- First gear of a small robot's drive, on the motor shaft. 30 a year.
- Datum: the motor's front face, against a 2 mm wall.
- Shaft: 9 long, with a straight knurl 2.03 across over its last 6.7.
- Motor and pinion are joined on the bench, and the pinion must then pass, on its motor, through a 6.2 hole in the wall.
- It drives an acetal wheel of 48 teeth, module 0.5, 20°, profile shift -0.3, at a centre distance of 14.5. That wheel's teeth lie 4.5 to 7.5 from the datum.
- Reduction: 4.8 to 1.
- Up to 7,500 rpm, and 0.0019 N m when stalled. Greased, in an open gearbox.

The reduction fixes 10 teeth. That few would be badly undercut, so a profile shift of +0.3 thickens their roots and matches the wheel's -0.3 at the same centre distance.

The shift brings the tip diameter to 6.3 mm, too big for the hole. Topping the teeth to 6.1 mm lets the pinion pass on its motor, so a new motor goes in without touching the other gears.

Brass C360 is turned and hobbed. It cuts cleanly at this size and grips a knurl. The bore is 2.0 mm, 0.03 under the knurl, with a lead-in at one end, and about 1 mm of brass remains below the teeth.

At 5 mm long it overlaps the 3 mm wheel by 1 mm on each side, which allows for an inexact press depth. Stall puts only 0.0019 / 0.0025 = 0.76 N on a tooth.

The model, in FreeCAD:

```python
"""Motor pinion. z = 0 is its outer end, 8.5 from the motor's front face, and z points to the motor: the end with the lead-in goes on first."""

import math
import FreeCAD as App
import Part
from FreeCAD import Vector

MODULE, SHIFT, BACKLASH, PRESSURE_ANGLE = 0.5, 0.3, 0.05, 20
MOTOR_TEETH = 10
MOTOR_PINION_L, MOTOR_PINION_BORE = 5, 2  # reamed, and pressed on the motor's knurl
MOTOR_PINION_D = 6.1  # topped, so that it passes the wall's hole on its motor
LEAD_IN = 0.3


def polar(radius, degrees):
    return Vector(radius * math.cos(math.radians(degrees)), radius * math.sin(math.radians(degrees)), 0)


def tip_diameter(teeth, shift):
    return MODULE * (teeth + 2 + 2 * shift)


def gear_outline(teeth, shift):
    """Involute teeth, the first on +x."""
    pressure = math.radians(PRESSURE_ANGLE)
    tip, base = tip_diameter(teeth, shift) / 2, MODULE * teeth / 2 * math.cos(pressure)
    root = tip - 2.25 * MODULE

    def half_tooth(radius):
        angle = math.acos(min(base / radius, 1))
        at_pitch = (math.pi / 2 + 2 * shift * math.tan(pressure) - BACKLASH / MODULE) / teeth
        return math.degrees(at_pitch + math.tan(pressure) - pressure - math.tan(angle) + angle)

    radii = (root, (root + tip) / 2, tip)
    edges = []
    for k in range(teeth):
        middle, pitch = k * 360 / teeth, 360 / teeth
        rising, falling = ([polar(r, middle + way * half_tooth(r)) for r in radii] for way in (-1, 1))
        gap = [falling[0], polar(root, middle + pitch / 2), polar(root, middle + pitch - half_tooth(root))]
        edges += [Part.Arc(*arc).toShape() for arc in (rising, (rising[2], polar(tip, middle), falling[2]), falling[::-1], gap)]
    return Part.Face(Part.Wire(edges))


def bore_through(shape, diameter, length):
    """Cuts a bore up from z = 0, with a lead-in at its top."""
    shape = shape.cut(Part.makeCylinder(diameter / 2, length))
    return shape.cut(Part.makeCone(diameter / 2, diameter / 2 + LEAD_IN, LEAD_IN, Vector(0, 0, length - LEAD_IN)))


pinion = gear_outline(MOTOR_TEETH, SHIFT).extrude(Vector(0, 0, MOTOR_PINION_L))
topping = Part.makeCylinder(MOTOR_PINION_D / 2, MOTOR_PINION_L)
topping.rotate(Vector(0, 0, 0), Vector(0, 0, 1), 180 / MOTOR_TEETH)  # its seam lies in a gap between teeth
pinion = pinion.common(topping)
pinion = bore_through(pinion, MOTOR_PINION_BORE, MOTOR_PINION_L)

result = pinion
Part.show(result)
```
